We need the fitting that holds the top of a drone's landing leg under its hub plate. Datum: where the leg's axis meets the plate's underside, x level and outward. The leg is a 20 mm laminate tube whose foot leans 21.5 degrees outward. It ends 12 mm short of the datum along its axis, with a 3.1 mm cross hole, parallel to the plate, 23 mm from the datum.

The plate is 2.5 mm thick, with 3.4 mm holes at x 3, y 0 and at x -19, y ±5, screwed from above. 12 mm below the plate the fitting passes a window in the shell, from x -28 to 22 and y ±15.

The full tank hangs on the legs and pulls each with 100 N at full lift; the leg must not slip out even if a clamp loosens. A hard landing bends the joint with up to 30 N m. Spray and wash water. 800 a year.

A landing pushes the foot up and outward of the plate, so the fitting tips about its outer edge and tugs at its inner screws. The two M3 screws at x -19 are 33 mm from that edge: 30 N m / 33 mm = 910 N, or 455 N each. That asks for metal threads, so I mill it from 6061-T6.

The body is 40 mm long along the leg, a 26 mm barrel with a 3 mm wall and a lug reaching 24 mm inward for the two screws. Its top is cut at 21.5 degrees to lie flat on the plate. It passes the shell's window with 2 mm at each side.

The bore takes 28 mm of leg. A slit and one M3 screw pinch the tube, which removes play. An M3 bolt through socket and leg carries the tank's pull by itself if the pinch slackens. Its head and nut seat in flats cut into the barrel.

The model, in CadQuery:

```python
"""Leg socket. The origin is the brief's datum, but z runs up the leg's axis, and x, square to it, points outward and 21.5 degrees up."""

import math
import cadquery as cq

ARM_Z = 476  # arms' centre line above the ground
LEG_D = 20
LEG_LEAN = 21.5
SLEEVE_D = 34
PITCH = {3: 0.5}
CLEAR = {3: 3.4}
LEAD_IN = 0.4


def sin(degrees):
    return math.sin(math.radians(degrees))


def cos(degrees):
    return math.cos(math.radians(degrees))


SKID_Z = SLEEVE_D / 2
PLATE_T, PLATE_GAP = 2.5, 40
SLIT = 1.5
LEG_TOP = (ARM_Z - PLATE_GAP / 2 - PLATE_T - SKID_Z) / cos(LEG_LEAN)  # up the leg, to the bottom plate
SOCKET_SCREWS = [(3, 0), (-19, -5), (-19, 5)]
LEG_LENGTH, LEG_SOCKET_LENGTH, LEG_SOCKET_D, LEG_SOCKET_LUG = 447, 40, 26, 24
LEG_SAW, LEG_SAW_AT = 50, (-32, -25)  # the slit opens the bore up to 1 mm from its inner end
LEG_BOLT_Z, LEG_BOLT_SEAT = -23, 12  # a bolt through socket and leg carries the tank whatever the pinch does
SOCKET_TOP = cq.Plane(origin=(0, 0, 0), xDir=(cos(LEG_LEAN), 0, -sin(LEG_LEAN)), normal=(sin(LEG_LEAN), 0, cos(LEG_LEAN)))
LEG_PINCH_X, LEG_PINCH_Z = -16, 6 - LEG_SOCKET_LENGTH


def leg_socket_blank(across, lug):
    r = across / 2
    return (
        cq.Workplane("XY", origin=(0, 0, -LEG_SOCKET_LENGTH))
        .moveTo(r * cos(100), -r * sin(100))
        .threePointArc((r, 0), (r * cos(100), r * sin(100)))
        .lineTo(-lug, r - 4.1)
        .lineTo(-lug, 4.1 - r)
        .close()
        .extrude(2 * LEG_SOCKET_LENGTH)
        .edges("|Z and <X")
        .fillet(3)
    )


def make_leg_socket():
    above = cq.Workplane(SOCKET_TOP).rect(120, 120).extrude(80)

    saw_height = 2 * (LEG_SAW_AT[1] + LEG_SOCKET_LENGTH) + LEG_SAW
    slit = (
        cq.Workplane("XZ")
        .center(LEG_SAW_AT[0], -LEG_SOCKET_LENGTH)
        .slot2D(saw_height, LEG_SAW, 90)
        .extrude(SLIT / 2, both=True)
    )

    # bore with its lead-in
    bore_end = LEG_LENGTH + LEG_D / 2 - LEG_TOP
    bore = (
        cq.Workplane("XZ")
        .polyline([
            (0, -LEG_SOCKET_LENGTH),
            (LEG_D / 2 + LEAD_IN, -LEG_SOCKET_LENGTH),
            (LEG_D / 2, LEAD_IN - LEG_SOCKET_LENGTH),
            (LEG_D / 2, bore_end),
            (0, bore_end),
        ])
        .close()
        .revolve(360, (0, 0), (0, 1))
    )

    socket = leg_socket_blank(LEG_SOCKET_D, LEG_SOCKET_LUG).cut(above).cut(slit).cut(bore)

    # pinch screw: head seat and clearance up to the slit, thread beyond it
    socket = (
        socket
        .copyWorkplane(cq.Workplane("XZ", origin=(LEG_PINCH_X, -12, LEG_PINCH_Z)))
        .cboreHole(CLEAR[3], 6.5, 5, 12)
        .copyWorkplane(cq.Workplane("XZ", origin=(LEG_PINCH_X, SLIT / 2, LEG_PINCH_Z)))
        .hole(3, 10.5)
    )

    # leg bolt, with a flat seat on either side
    outside = LEG_SOCKET_D / 2 + 1
    socket = (
        socket
        .copyWorkplane(cq.Workplane("XZ", origin=(0, -outside, LEG_BOLT_Z)))
        .cboreHole(3.1, 9, outside - LEG_BOLT_SEAT, 2 * outside)
        .copyWorkplane(cq.Workplane("XZ", origin=(0, LEG_BOLT_SEAT, LEG_BOLT_Z)))
        .hole(9, outside - LEG_BOLT_SEAT)
    )

    # under a blind thread the core hole runs on
    return (
        socket
        .copyWorkplane(cq.Workplane(SOCKET_TOP))
        .pushPoints(SOCKET_SCREWS)
        .cboreHole(3 - PITCH[3], 3, 7, 7 + 2 * PITCH[3])
    )


result = make_leg_socket()
```
